Every robot vacuum cleaner that passes its final inspection gets a small mark on its underside. This part is that mark.

Requirements:
- It lies in a round dimple in the black ABS floor of the robot. The dimple is 1.2 mm deep, and its flat bottom is 14.8 mm across, with sloping sides.
- It must lie wholly on the flat, though it is placed by hand.
- It must not stand out of the dimple, since rugs brush along the floor of the robot.
- It has to stay put through wiping with a damp cloth.
- One per robot, 60,000 a year.

A round mark suits a round dimple, since it needs no turning into line when it is placed by hand. The flat is 14.8 mm across. I make the disc 13.5 mm, which leaves about 0.65 mm all round for an unsteady hand before the edge climbs the slope and starts to lift.

The film is self-adhesive PET, 0.1 mm thick. It survives a damp cloth, where paper would swell, and its face stays 1.1 mm below the floor of the robot, out of reach of rugs.

The discs are die-cut on their backing roll. There is nothing else to the shape: no tab and no slit, as the mark only shows that the robot was inspected and doesn't have to prove that it was never opened.

The part in CadQuery (millimetres):

```python
"""Seal label."""

import cadquery as cq

SEAL_D = 13.5
FILM = 0.1

result = cq.Workplane("XY").circle(SEAL_D / 2).extrude(FILM)
```
